- Job: the hard core of a robot fingertip. It hinges on the finger and carries a bonded rubber cap.
- Datum: the hinge axis; y points to the finger's back, z to its tip.
- Hinge: a 2.5 mm pin across a fork 7.2 mm wide. Two bushes, 3.5 mm outside, are pressed into this part from its sides. Behind the axis the fork leaves a radius of 5.4 mm; in front it is open.
- A link 1.5 mm thick bends the tip through 65°. Its 2 mm pin, 6 mm long, sits at y −3.6, z 2.4.
- Caps: two lengths, ending at z 25.5 and 23.5, both starting at z 5.6. The smaller is 12.6 mm wide and 11.3 mm deep outside.
- Knock: 40 N on the pad or the nail at z 17.5, which puts about 220 N on the link's pin.
- 800 a year; dry rooms.

One core serves both cap lengths if its stub ends early enough. At z 19.5 it leaves 4 mm of rubber over the end of the shorter cap and 6 mm in the longer.

The whole part is one side view, 7 mm thick, so it is milled in two set-ups from 7075-T6. The thickness leaves 0.1 mm on each side in the fork.

The tongue is round, 5 mm in radius, but the link's pin lies 4.3 mm out and would break through that circle. The front therefore bulges to y −5.6, which leaves 1 mm of metal before the pin. A 2 mm slot, up to z 4.6, takes the link between two cheeks of 2.5 mm. The pin bears on 2 mm of each: 220 / (2 × 4) = 28 MPa.

Above the shoulder at z 5.6 the stub tapers towards the tip, as the cap does, and gives the bond a long surface.

CAD program (OpenSCAD, mm):

```openscad
// Tip core.

$fn = 96;

PIN_D = 2;
TIP_BUSH_D = 3.5;
TIP_PIN = [4.3, 146];  // radius, angle
TONGUE_W = 7;
LINK_SLOT = 2;
TIP_R = 5;
CORE_SLOT_Z = 4.6;
TIP_FRONT = -5.6;
CAP_START = 5.6;
STUB = [[-3.8, 0], [-3.8, 10.5, 5], [-1, 19.5, 1], [2.4, 19.5, 1], [3.4, 10.5, 5], [3.4, 0]];

function polar(radius, angle) = radius * [cos(angle), sin(angle)];
function unit(v) = v / norm(v);
function point(c) = [c[0], c[1]];

// Points of the arc that rounds corner q between its neighbours p and s.
function arc(p, q, s, r) =
    let (
        u = unit(p - q),
        v = unit(s - q),
        half = acos(u * v) / 2,
        centre = q + unit(u + v) * r / sin(half),
        first = q + u * r / tan(half) - centre,
        from = atan2(first[1], first[0]),
        sweep = (180 - 2 * half) * sign(cross(q - p, s - q)),
        steps = ceil($fn * abs(sweep) / 360)
    )
    [for (i = [0 : steps]) centre + polar(r, from + sweep * i / steps)];

// A face through corners [a, b] or [a, b, radius].
module outline(corners) {
    n = len(corners);
    polygon([
        for (i = [0 : n - 1])
            let (c = corners[i])
            each len(c) > 2
                ? arc(point(corners[(i + n - 1) % n]), point(c), point(corners[(i + 1) % n]), c[2])
                : [c]
    ]);
}

// Extrudes a side view (y, z) from x = a to b.
module along_x(a, b) {
    translate([a, 0, 0])
        rotate([90, 0, 90])
            linear_extrude(b - a)
                children();
}

module side() {
    reach = norm([TIP_FRONT, 2]);
    bearing = atan2(2, TIP_FRONT);

    circle(TIP_R);
    outline([
        polar(TIP_R, bearing + acos(TIP_R / reach)),
        [TIP_FRONT, 2, 2],
        [TIP_FRONT, CAP_START],
        [TIP_R, CAP_START],
        [TIP_R, 0]
    ]);
    outline(STUB);
}

difference() {
    along_x(-TONGUE_W / 2, TONGUE_W / 2) side();

    along_x(-LINK_SLOT / 2, LINK_SLOT / 2)
        translate([-10, -10]) square([20, 10 + CORE_SLOT_Z]);
    along_x(-10, 10)
        translate(polar(TIP_PIN[0], TIP_PIN[1])) circle(d = PIN_D);
    along_x(-10, 10) circle(d = TIP_BUSH_D);
}
```
